- Ties two splayed drone legs together and forms part of the floor under an 8 kg cargo box. 20 are needed a year.
- Measured from the bar's middle: the legs, 25 mm square and leaning 27°, cross at ±247.3 mm. The bar lies against their inner fore-and-aft faces, with one M4 bolt through each.
- Nothing should stick out past the legs' outer faces, 261.3 mm out at mid-height.
- A runner joins the inner face with 3.2 mm rivets at ±10 mm, 14 mm below the top. Its running face is level with the bar's top.
- A box stop hangs below one of the two bars, with 3.2 mm rivets at ±12 and ±36 mm, 8 mm from the midline toward the outer face.
- Worst load: 120 N down at mid-span in a hard landing.
- Water must not collect inside.

As a simple beam between its bolts, the bar sees 120 × 494.6 / 4 = 14.8 N m. A 25 mm square 6063-T6 tube with a 0.8 mm wall has a modulus of 605 mm³, a little less at the rivet holes. That makes about 25 MPa, so even a badly loaded box leaves it straight.

It is sawn 520 mm long at mid-height, with both ends cut at 27° to run parallel to the legs. They stop 1.3 mm inside the legs' outer faces, so no corner stands out.

The end holes are 4.5 mm, with one wall opened to 6.1 mm for a sleeve, since the bolts would otherwise crush the tube.

I drill both bars alike, including the four rivet holes for the stop. On the bar without a stop they serve as drains, while the other drains through its open ends, and one jig does for both. Their place near the outer wall puts the stop's pull where the tube is stiffest.

CAD program (CadQuery, mm):

```python
"""Crossbar."""

from math import radians, tan
import cadquery as cq

TUBE = 25
TUBE_R = 1
WALL = 0.8
SLEEVE_HOLE = 6.1
M4_HOLE = 4.5
RIVET_HOLE = 3.3
HUB_Z = 556  # underside of the drone's hub above the ground, where the legs start
SPLAY, LEG_X = 27, 70  # from upright; the leg's middle under the hub
CROSSBAR_Z = 208
CROSSBAR_L = 520


def leg_x(z):
    """Middle of a leg at the height z."""
    return LEG_X + (HUB_Z - z) * tan(radians(SPLAY))


STOP_RIVETS = [(x, 8) for x in (-36, -12, 12, 36)]  # from the crossbar's middle; close to its outer wall, which takes their pull
RUNNER_RIVET = (10, 14)

tube = (
    cq.Workplane("XY")
    .box(CROSSBAR_L + 2 * TUBE, TUBE, TUBE)
    .edges("|X")
    .fillet(TUBE_R)
    .cut(cq.Workplane("XY").box(CROSSBAR_L + 2 * TUBE, TUBE - 2 * WALL, TUBE - 2 * WALL))
)

# the ends are mitred to the legs' splay
lean = TUBE * tan(radians(SPLAY))
mitred = (
    cq.Workplane("XZ")
    .polyline([
        (-CROSSBAR_L / 2 - lean, -TUBE),
        (CROSSBAR_L / 2 + lean, -TUBE),
        (CROSSBAR_L / 2 - lean, TUBE),
        (-CROSSBAR_L / 2 + lean, TUBE),
    ])
    .close()
    .extrude(TUBE, both=True)
)

front = cq.Workplane("XZ", origin=(0, -TUBE / 2, 0))
back = cq.Workplane("XZ", origin=(0, TUBE / 2, 0))
underside = cq.Workplane("XY", origin=(0, 0, -TUBE / 2))
bolts = [(s * leg_x(CROSSBAR_Z), 0) for s in (1, -1)]

bar = (
    tube.intersect(mitred)
    # bolt holes through the tube; the first wall is opened up for the sleeve
    .copyWorkplane(front)
    .pushPoints(bolts)
    .circle(M4_HOLE / 2)
    .cutBlind(-TUBE)
    .copyWorkplane(front)
    .pushPoints(bolts)
    .circle(SLEEVE_HOLE / 2)
    .cutBlind(-WALL)
    .copyWorkplane(back)
    .pushPoints([(s * RUNNER_RIVET[0], TUBE / 2 - RUNNER_RIVET[1]) for s in (1, -1)])
    .circle(RIVET_HOLE / 2)
    .cutBlind(WALL)
    # the stop's holes drain the bar that has no stop
    .copyWorkplane(underside)
    .pushPoints([(x, -y) for x, y in STOP_RIVETS])
    .circle(RIVET_HOLE / 2)
    .cutBlind(WALL)
)

result = bar
```
